Under a water turbine's bearing housing, this part holds the fixed half of the shaft's face seal and collects what leaks past. Heights are from the housing's lower face.

- The housing is 110 mm across, with a 68 mm bore and four M6 threads on 95 mm. A 5 mm leak port opens in the bore at +10 mm, midway between two threads.
- Two lip seals, 68 mm outside, need a stop under them at +14 mm.
- The shaft is 35 mm. Its 52 mm slinger runs at +9 to +12 mm.
- The seal's fixed ring sits in a rubber cup for a 50 mm bore, with its face at −8 mm. The turning half below is 52 mm across.
- The runner's hub, 110 mm across, turns below −36 mm.
- Air must not collect at the seal faces, which would run dry.
- The case is proved at 1.5 bar.
- The part is always under river water.
- We need 100 a year.

Air rises, so the seal's room needs its outlets at the very top. Four 6 mm holes run out from it at the height of the seal faces, and their upper edges stand 1 mm above the room's roof. No pocket of air is left, and water can flush the faces. The room is 62 mm across, 5 mm clear of the turning half.

Above the fixed ring is a second room, 56 mm across, where the slinger throws any leakage outward. Four 5 mm holes lead out of it, one between each pair of screws, so one meets the housing's port whichever way the plate is fitted.

The 67.94 mm spigot centres the plate, carries an O-ring and ends at +14 mm as the lip seals' stop. Even a full vacuum below would load its four M6 screws with only 0.1 × 9,500 / 4 = 240 N each. Their heads are sunk 3 mm, clear of the runner.

It's turned from 304 stainless bar, since rust would spoil the seal's seat.

CAD program (build123d, mm):

```python
"""Seal plate, built upward from its own lower face at Z = 0; the housing's lower face is at Z = 33.
Heights in the constants count from the floor under the turbine, where the housing's lower face is at 276."""

from build123d import *

SPIGOT_PLAY = 0.06
HOUSING_Z = 276
HOUSING_D = 110
END_CIRCLE = 95
END_SCREWS = 4
GUIDE_BEARING = (40, 68, 15)
LEAK_WAY = (45, 286, 12)
WAY_PORT_D = 5
SEAL_PLATE_Z, SEAL_FACE_Z, SEAL_SEAT_D, SEAL_SEAT_T, SEAL_ROOM_D, SEAL_PLATE_SINK = 243, 268, 50, 8, 62, 9
SEAL_ROOF_Z, SEAL_VENT_D, SEAL_VENT_DEPTH = 270, 6, 27
LEAK_FLOOR_Z = 280
LEAK_ROOM_D = 56
SEAL_SPIGOT_TOP = 290
SEAL_RING, SEAL_RING_Z, SEAL_GROOVE = (64, 2.5), 280, 3.15
SEAL_SHAFT_D = 35
CLEAR = {4: 4.5, 5: 5.5, 6: 6.6, 8: 9, 10: 11, 12: 13.5, 16: 17.5}
CAP_HEAD = {5: (8.5, 4), 6: (10, 5), 8: (13, 6)}  # head, key
FLIP = Rot(180, 0, 0)


def up(z, turn=0):
    return Pos(0, 0, z) * Rot(0, 0, turn)


def circle_of(count, d, z=0, start=0, down=False):
    """Places evenly round the shaft; down: their Z points to the floor."""
    return [up(z, start + 360 / count * k) * Pos(d / 2, 0, 0) * (FLIP if down else Location()) for k in range(count)]


def radial(r, z, turn=0):
    """A place whose Z points away from the shaft."""
    return up(z, turn) * Pos(r, 0, 0) * Rot(0, 90, 0)


class R(float):
    """A corner's radius, where a plain number is a chamfer."""


def half_section(points, base=0):
    """A section to revolve about Z: corners (radius, height) or (radius, height, chamfer or R), with base moved to zero."""
    corners, rounds = [], []
    for before, (r, z, *edge), after in zip(points[-1:] + points[:-1], points, points[1:] + points[:1]):
        here = Vector(r, z - base)
        if edge and isinstance(edge[0], R):
            rounds.append((here, edge.pop()))
        corners += [here + Vector(p[0] - r, p[1] - z).normalized() * edge[0] for p in (before, after)] if edge else [here]
    with BuildSketch(Plane.XZ) as sketch:
        with BuildLine():
            Polyline([corner for corner, after in zip(corners, corners[1:] + corners[:1]) if corner != after], close=True)
        make_face()
        for corner, radius in rounds:
            fillet(sketch.vertices().sort_by_distance(corner)[0], radius)
    return sketch.sketch


def groove(d, floor_d, z, width):
    """The corners of a ring groove about height z, going up."""
    return [(d / 2, z - width / 2), (floor_d / 2, z - width / 2), (floor_d / 2, z + width / 2), (d / 2, z + width / 2)]


def cut(tool, places):
    with Locations(*places):
        add(tool, mode=Mode.SUBTRACT)


def cutter(points):
    with BuildPart() as tool:
        revolve(half_section([(0, points[0][1]), *points, *([(0, points[-1][1])] if points[-1][0] else [])]), Axis.Z)
    return tool.part


def drilled(d, depth):
    """A drilled hole down from Z = 0, with the drill's point."""
    return cutter([(d / 2, 0), (d / 2, -depth), (0, -depth - 0.3 * d)])


def through(d, depth):
    return cutter([(d / 2, 0), (d / 2, -depth)])


def counterbored(d, sink, depth):
    r = CAP_HEAD[d][0] / 2 + 0.5
    return cutter([(r, 0), (r, -sink), (CLEAR[d] / 2, -sink), (CLEAR[d] / 2, -depth)])


def between_screws(r, z):
    """Places round the seal plate; whichever way it is fitted, one of them faces the leak way."""
    return [radial(r, z - SEAL_PLATE_Z, LEAK_WAY[0] + 360 / END_SCREWS * k) for k in range(END_SCREWS)]


r, spigot, seat_top, shaft = HOUSING_D / 2, GUIDE_BEARING[1] - SPIGOT_PLAY, SEAL_FACE_Z + SEAL_SEAT_T, SEAL_SHAFT_D / 2 + 1.5
with BuildPart() as plate:
    revolve(half_section([(SEAL_ROOM_D / 2, SEAL_PLATE_Z, 1), (r, SEAL_PLATE_Z, 1), (r, HOUSING_Z, 0.5), (spigot / 2, HOUSING_Z), *groove(spigot, SEAL_RING[0], SEAL_RING_Z, SEAL_GROOVE),
                          (spigot / 2, SEAL_SPIGOT_TOP, 1), (LEAK_ROOM_D / 2, SEAL_SPIGOT_TOP), (LEAK_ROOM_D / 2, LEAK_FLOOR_Z), (shaft, LEAK_FLOOR_Z), (shaft, seat_top),
                          (SEAL_SEAT_D / 2, seat_top), (SEAL_SEAT_D / 2, SEAL_ROOF_Z, 1), (SEAL_ROOM_D / 2, SEAL_ROOF_Z)], SEAL_PLATE_Z), Axis.Z)
    cut(counterbored(6, SEAL_PLATE_SINK, HOUSING_Z - SEAL_PLATE_Z), circle_of(END_SCREWS, END_CIRCLE, down=True))
    cut(drilled(SEAL_VENT_D, SEAL_VENT_DEPTH), between_screws(r, SEAL_FACE_Z))  # air leaves by these, and water flushes the seal's faces
    cut(through(WAY_PORT_D, (spigot - LEAK_ROOM_D) / 2 + 1), between_screws(spigot / 2, LEAK_WAY[1]))

result = plate.part
```
